A catapult's carriage is stopped at the top of its rail by a row of foam pads and metal plates, 397 mm long, lying on the rail. This part keeps the row straight while it is squeezed. Datum: the middle of the rail's top face, at the row's lower end.

- Rail: aluminium tube 50 mm square, wall 2.5 mm.
- All pads and plates are threaded onto the part by an undercut groove with 45 degree sides, 11.4 mm wide at the rail, 20 mm wide at its roof, 4.3 mm deep.
- A fixed stop begins 397 mm up the rail.
- The carriage's rollers and their bolts stay more than 12 mm from the middle; its lowest crossbar passes 5 mm above the rail.
- An empty shot squeezes the row with 6 kN. Take 2 per cent of that, 120 N, as the push that tries to lift or bend it.
- Outdoors, on wet grass. Four a year.

The groove already decides the family of shape: a dovetail strip. I saw it from bevelled 6061-T6 strip, 18 mm wide and 4 mm high, narrowing at 45 degrees to 11 mm at the rail. That leaves 0.14 mm on each slope and 0.3 mm above it in the groove, so the pads slide as they shorten. The carriage's crossbar clears it by 1 mm.

It is 396 mm long, 1 mm short of the stop, so the blow goes into the stop and not into the strip.

Four countersunk 2.9 mm tapping screws hold it to the rail's wall, 18 mm from each end and 120 mm apart. The row can bow at one spot, so they don't share the 120 N evenly. The worst spot is the strip's end, 18 mm beyond a screw and 138 mm from the next: there the near screw takes 120 x 138 / 120, about 140 N. Its thread in 2.5 mm of aluminium holds several times that. The countersinks are 6 mm across for 5.5 mm heads, which puts the heads 0.25 mm below the surface, where no pad or plate can catch on them. The strip is anodised against the wet.

CAD program (CadQuery, mm):

```python
"""Buffer key."""

import cadquery as cq

RAIL_SIDE = 50
RAIL_R = RAIL_SIDE / 2
SLIDING = 0.2
BUFFER = (85, 240)
BUFFER_NOSE, STRIKER_T, BUFFER_PLATE_T = (60, 140), 5, 6  # the buffer's softer first stage, wide and long, and the plates at the stages' ends
BUFFER_STOP_AT = (2740, RAIL_R + 10.5)
BUFFER_PLATE_Y = (BUFFER_STOP_AT[0] - BUFFER_PLATE_T - BUFFER[1], BUFFER_STOP_AT[0])  # their faces toward the head
BUFFER_Y = BUFFER_PLATE_Y[0] - BUFFER_PLATE_T - BUFFER_NOSE[1] - STRIKER_T
DOVETAIL, BUFFER_KEY = (20, 4.3), (18, BUFFER_STOP_AT[0] - BUFFER_Y - 1, 4)  # the 45 degree groove, wide and deep; its key, wide, long and high
KEY_SCREWS = range(18, BUFFER_KEY[1], 120)
KEY_SCREW = (2.9, 9.5, 5.5)
KEY_SINK = KEY_SCREW[2] + 0.5


def both_sides(half):
    return [*half, *[(-x, z) for x, z in half[::-1]]]


def key_section():
    (width, _, height), foot = BUFFER_KEY, DOVETAIL[0] / 2 - DOVETAIL[1] - SLIDING
    return both_sides([(foot, 0), (width / 2, width / 2 - foot), (width / 2, height)])


def make_buffer_key():
    """The pads slide along it as they are squeezed, and cannot buckle; the carriage passes over it"""
    _, length, _ = BUFFER_KEY
    return (
        cq.Workplane("XZ")
        .polyline(key_section())
        .close()
        .extrude(-length)
        .faces(">Z")
        .workplane(origin=(0, 0, 0))
        .pushPoints([(0, y) for y in KEY_SCREWS])
        .cskHole(2 * 1.6, KEY_SINK, 90)
    )


result = make_buffer_key()
```
